In a child gate's lock, this wheel turns clockwise with the knob, frees the roller, then creeps home against grease. Axis x = y = 0; z = 0 is the housing's top.

- Pawl arm: 3 mm pin at (18.8, 0), top at z = 16.8. Leave it free at 0°; hold its centre at x = 22 from 45° to 310°.
- Grease cup, fixed: 15 mm outside, top at z = 39.5; bore 8.33 mm at z = 36.9, tapering 0.75° a side to its floor at z = 14. An O-ring seals the mouth.
- Fixed stop: face on the -25° line, radius 21 to 24.5, z = 14 to 17; ends the return.
- Timer spring round the cup: 22.2 mm outside, from z = 16.5, with a 1.2 mm leg up to z = 42.4 at (2.4, 10.5); 213 N mm.
- Knob: 28.5 mm bore, skirt at z = 20.5, slides down 3 mm and must stop there. Above z = 46 it has a 25 × 3.3 mm key slot.
- Indicator: stands on top, on the axis, with a 3.5 mm hole.

Need: 60,000 yearly.

Nearly every face of this wheel slides on something, so it is moulded in acetal, which runs well on nylon.

The cam is a 3 mm disc from z = 14.5. Its radius is 16.5 mm at rest, 0.8 mm short of the arm. Between 6° and 40° it rises to 20.5 mm, which puts the pin's centre at 22 mm, and it stays there past 310°. A finger reaches 23.5 mm to meet the stop. The disc's top, at z = 17.5, is also where the pressed knob lands.

Above it a 28 mm barrel with 2 mm walls covers the spring, whose leg sits in a hole in the 2.5 mm top. From that top an 8 mm peg hangs into the cup. It tapers with the bore, so the grease gap stays 0.2 mm, and it is cored to keep its wall thin.

Two 5 × 3 mm fins, 19 mm apart, key the knob and let it slide. A short stem centres the indicator.

The part in OpenSCAD (millimetres):

```openscad
// Release wheel.

$fn = 96;

FINE = 0.75;
FLOOR = 2.5;
INSIDE_R = 0.6;
KNOB_DECK = 48;
LOWER_Z = 11.5;
PEG_D = 8;
CAM_Z = 14.5;
CAM_H = 3;
CAM_R = 16.5;
LIFT = 4;
RAMP = 40;
STOP_AT = -25;
WHEEL_D = 28;
WHEEL_TOP = 42.5;
FIN_AT = 9.5;
FIN_T = 3;
STEM_D = 3.5;
KNOB_T = 2;
TIMER_WIRE = 1.2;
TIMER_R = 10.5;
TIMER_ELBOW = 2.4;
TIMER_HAND = -1;
TIMER_AT = 90;
DECK_Z = LOWER_Z + FLOOR;

web = WHEEL_TOP - FLOOR;
high = CAM_R + LIFT;
eps = 0.0005;

function slope(degrees) = tan(degrees);

function polar(r, degrees) = r * [cos(degrees), sin(degrees)];

// Where the torsion spring's lower (-1) or upper (1) leg stands.
function leg_at(end, turn = 0) =
    let (x = TIMER_R, y = end * TIMER_HAND * TIMER_ELBOW, c = cos(turn), s = sin(turn))
    [x * c - y * s, x * s + y * c];

// A round boss or hole, d across at z0 and narrowing toward z1, where tip rounds the edge.
// It runs on by eps behind z0.
module peg(d, z0, z1, draft = FINE, tip = INSIDE_R) {
    length = abs(z1 - z0);
    end_r = d / 2 - length * slope(draft);
    tip_x = end_r - tip * (1 - sin(draft)) / cos(draft);
    steps = 12;
    translate([0, 0, z0])
        rotate([z1 < z0 ? 180 : 0, 0, 0])
            rotate_extrude()
                polygon(concat(
                    [[0, -eps], [d / 2, -eps], [d / 2, 0]],
                    [for (k = [0 : steps])
                        [tip_x, length - tip] + polar(tip, draft + (90 - draft) * k / steps)],
                    [[0, length]]
                ));
}

module cam() {
    steps = 16;
    polygon(concat(
        [for (k = [0 : steps]) polar(CAM_R + LIFT * k / steps, 6 + (RAMP - 6) * k / steps)],
        [for (a = [RAMP + 2.5 : 2.5 : 340]) polar(high, a)],
        [for (a = [-8 : 2 : 4]) polar(CAM_R, a)]
    ));
}

module stop() {
    rotate(STOP_AT)
        translate([0, -4])
            square([high + 3, 4]);
}

module leg_hole() {
    translate([0, 0, web - eps])
        translate(leg_at(1, TIMER_AT))
            cylinder(d = TIMER_WIRE + 0.3, h = FLOOR + 2 * eps);
}

module fins() {
    fin_h = KNOB_DECK + 4 - WHEEL_TOP;
    inset = 2 * fin_h * slope(FINE);
    for (x = [-FIN_AT, FIN_AT])
        translate([x, 0, WHEEL_TOP - eps])
            linear_extrude(fin_h + eps, scale = [(5 - inset) / 5, (FIN_T - inset) / FIN_T])
                square([5, FIN_T], center = true);
}

// cam, stop finger, spring barrel, damper peg, and two fins that key it to the knob
union() {
    difference() {
        union() {
            difference() {
                union() {
                    translate([0, 0, CAM_Z])
                        linear_extrude(CAM_H) {
                            cam();
                            stop();
                        }
                    peg(WHEEL_D, CAM_Z + CAM_H, WHEEL_TOP);
                }
                peg(WHEEL_D - 2 * KNOB_T, CAM_Z, web);
            }
            peg(PEG_D, web, DECK_Z);
        }
        peg(PEG_D / 2, DECK_Z, web);
        leg_hole();
    }
    fins();
    peg(STEM_D - 0.3, WHEEL_TOP, WHEEL_TOP + 4);
}
```
